Over a container carrier's outer wheels, the flat cover ends 375 short of the boarding step. We need a removable panel that slopes across this opening and keeps most of the spray down. One part must serve both sides of the vehicle.

Datum: the cover's free edge, x toward the step, heights from the ground.

- The cover's underside is at 1,502. It has four 6.6 holes, at x = -130 and -50, 116 each side of the panel's middle. Screws go in from above; nobody can reach underneath.
- The step's sheet starts at x = 375 with its top at 1,260.
- The outer skin stands 176 outboard of that middle; the opening's inner edge is 221 inboard of it.
- On one side of the vehicle, a bracket tab 6 thick lies against the outer skin under the cover, as far as x = -120. On the other side the tab points away from the step and stays clear of the panel.
- 240 a year, in salt spray.

The panel is 4 mm S235 sheet, laser-cut and bent twice. A flat tab reaches 170 back under the cover and holds it. The first bend comes 4 past the cover's edge, so the cover doesn't sit on the radius. From there the sheet falls at about 34° to the second bend at x = 361, with its top at 1,264. A flat lip runs on to x = 400 and rests on the step's sheet, which it laps by 25.

Nobody can hold a nut below, so the tab has four 8.7 holes for M6 clinch nuts, and the screws come from above.

The panel goes in after the step, tab first and with the lip held high. The step comes in from the side, and its upright sheet at the opening's inner edge would strike a lip that was there already.

It is 348 wide, which leaves a gap of 2 to the skin. At 351.5 wide it would have only 0.25, and welding and paint can take up more than that. As it must be the same about its middle, which the cover's holes fix, to serve both sides, it leaves 47 open at the inner edge, where some spray gets through. The bracket's tab would foul one edge, so a notch 10 deep runs to 5 past the tab's end. The same notch is cut on the other edge, though no tab reaches it, and the nut holes lie evenly about the middle. One part then fits either side of the vehicle.

The cover carries a person, and whoever climbs to it from the step may tread on the slope, so it must bear the 1,500 N that the steps are reckoned for. A slope of 3 mm sheet that hung from its tab alone would yield across the nearer nut holes under about 280 N at its lower edge (235 MPa × 496 mm³ / 420 mm), less than a fifth of that, and the foot would go down toward the wheel. That is why the lip rests on the step. With it, 1,500 N in the middle of the 425 between the nearer screws and the step give about 170 MPa, which the 4 mm sheet bears; in 3 mm sheet they would give 305, and it would yield.

CAD program (build123d, mm):

```python
"""Arch ramp. x counts from the vehicle's middle: the cover's free edge, the brief's x = 0, is at 5830. y = 0 is the panel's middle, z = 0 the ground."""

import functools
import math
import re
from build123d import *

BODY_Y = 1290
CLINCH_D = 8.7
SKIN_T = 3
SKIN_IN = BODY_Y - 3
BAY_TOP = 1420
ARCH_TOP = 1505
ARCH_BREAK = 5830
ARCH_FOOT = 6200
ARCH_RIB_X = (5180, 5640)
ARCH_RIB_TAB = 70
TREAD_Z = 1260
RISER_Y = 890
S235 = "mild steel S235"
BLUE = "#55cdf5 paint"
PIECES = {}


def listed(entry):
    """Enters the piece that a make_ function builds in the parts list."""
    def enter(make):
        name = re.sub(r"\bm(?=\d)", "M", make.__name__[5:].replace("_", " ").capitalize())
        PIECES[name] = entry if "bought" in entry else {"folder": make.__name__[5:], **entry}
        return functools.cache(make)
    return enter


def made(material, finish, **more):
    return listed({"material": material, "finish": finish, **more})


CUT = Mode.SUBTRACT


def spot(axis, point, level):
    u, v = point[:2]
    return {"X": (level, u, v), "Y": (u, level, v), "Z": (u, v, level)}[axis[-1]]


def toward(way):
    return Vector(spot(way, (0, 0), -1 if way[0] == "-" else 1)) if isinstance(way, str) else Vector(way).normalized()


def sketch_plane(axis, level):
    return {"X": Plane.YZ.offset(level), "Y": Plane.XZ.offset(-level), "Z": Plane.XY.offset(level)}[axis]


def grid(us, vs):
    return [(u, v) for u in us for v in vs]


def both(*values):
    return [s * v for v in values for s in (-1, 1)]


def oblong(u0, u1, v0, v1, r=0):
    return [(u0, v0, r), (u1, v0, r), (u1, v1, r), (u0, v1, r)]


def closed(runs):
    """A face from runs of one point (a corner) or three (an arc), joined by straight lines."""
    edges = []
    for run, after in zip(runs, [*runs[1:], runs[0]]):
        if len(run) == 3:
            edges.append(Edge.make_three_point_arc(*run))
        if (Vector(run[-1]) - Vector(after[0])).length > 1e-6:
            edges.append(Edge.make_line(run[-1], after[0]))
    face = Face(Wire(edges))
    return face if face.normal_at().Z > 0 else -face


def outline(points):
    """A face through corners (u, v) or (u, v, radius)."""
    if isinstance(points, Face):
        return points
    runs = []
    for k, point in enumerate(points):
        here, r = Vector(point[:2]), point[2] if len(point) > 2 else 0
        back, on = ((Vector(p[:2]) - here).normalized() for p in (points[k - 1], points[(k + 1) % len(points)]))
        half = math.radians(back.get_angle(on)) / 2
        runs.append([here + back * (r / math.tan(half)), here + (back + on).normalized() * (r / math.sin(half) - r), here + on * (r / math.tan(half))] if r else [here])
    return closed(runs)


def shifted(line, by, loop=False):
    """The line moved to its left; corner radii follow."""
    out = []
    for k, point in enumerate(line):
        before, after = (line[k - 1] if k or loop else None), (line[(k + 1) % len(line)] if k + 1 < len(line) or loop else None)
        ways = [(Vector(b[:2]) - Vector(a[:2])).normalized() for a, b in ((before, point), (point, after)) if a and b]
        a, b = ways[0], ways[-1]
        move = Vector(-a.Y - b.Y, a.X + b.X) * (by / (1 + a.dot(b)))
        r = point[2] - math.copysign(1, a.cross(b).Z) * by if len(point) > 2 and point[2] else 0
        out.append((point[0] + move.X, point[1] + move.Y, r))
    return out


def strip(line, t, r=None):
    """The section of a sheet that lies to the left of the line (to the right for a negative t), bent to the inside radius r."""
    r = r or abs(t) * (1.5 if abs(t) < 6 else 2.5)
    bent = [line[0][:2]]
    for a, b, c in zip(line, line[1:], line[2:]):
        inward = ((b[0] - a[0]) * (c[1] - b[1]) - (b[1] - a[1]) * (c[0] - b[0])) * t > 0
        bent.append(b if len(b) > 2 else (*b, r + abs(t) * inward))
    bent.append(line[-1][:2])
    return [*bent, *reversed(shifted(bent, t))]


def prism(axis, points, start, end, mode=Mode.ADD):
    with BuildSketch(sketch_plane(axis, start)) as section:
        add(outline(points))
    extrude(section.sketch, amount=end - start, dir=toward(axis), mode=mode)


def block(xs, ys, zs, r=0, mode=Mode.ADD):
    prism("Z", oblong(*sorted(xs), *sorted(ys), r), *zs, mode)


def pegs(axis, points, d, start, end, mode=Mode.ADD):
    with BuildSketch(sketch_plane(axis, start)) as section:
        with Locations(*points):
            Circle(d / 2)
    extrude(section.sketch, amount=end - start, dir=toward(axis), mode=mode)


def holes(axis, points, d, start, end):
    pegs(axis, points, d, start, end, CUT)


RAMP_Y, RAMP_TAB, RAMP_T = RISER_Y + 45, 170, 4
RAMP_SCREWS = grid((ARCH_BREAK - 130, ARCH_BREAK - 50), (RAMP_Y + 60, SKIN_IN - 60))
RAMP_LINE = [(ARCH_BREAK - RAMP_TAB, ARCH_TOP - SKIN_T), (ARCH_BREAK + 4, ARCH_TOP - SKIN_T), (ARCH_FOOT - 9, TREAD_Z + RAMP_T), (ARCH_FOOT + 30, TREAD_Z + RAMP_T)]  # its lip rests on the step's sheet


@made(S235, BLUE)
def make_arch_ramp():
    half = (SKIN_IN - RAMP_Y) / 2 - 2  # a gap of 2 to the skin
    with BuildPart() as ramp:
        prism("Y", strip(RAMP_LINE, -RAMP_T), *both(half))
        for side in both(1):  # room for the bracket's tab at one edge; the other edge is cut alike
            block((ARCH_RIB_X[1], ARCH_RIB_X[1] + ARCH_RIB_TAB + 5), (side * (half - 10), side * half), (BAY_TOP, ARCH_TOP), mode=CUT)
        holes("Z", [(x, y - (RAMP_Y + SKIN_IN) / 2) for x, y in RAMP_SCREWS], CLINCH_D, 0, ARCH_TOP)
    return ramp.part


result = make_arch_ramp()
```
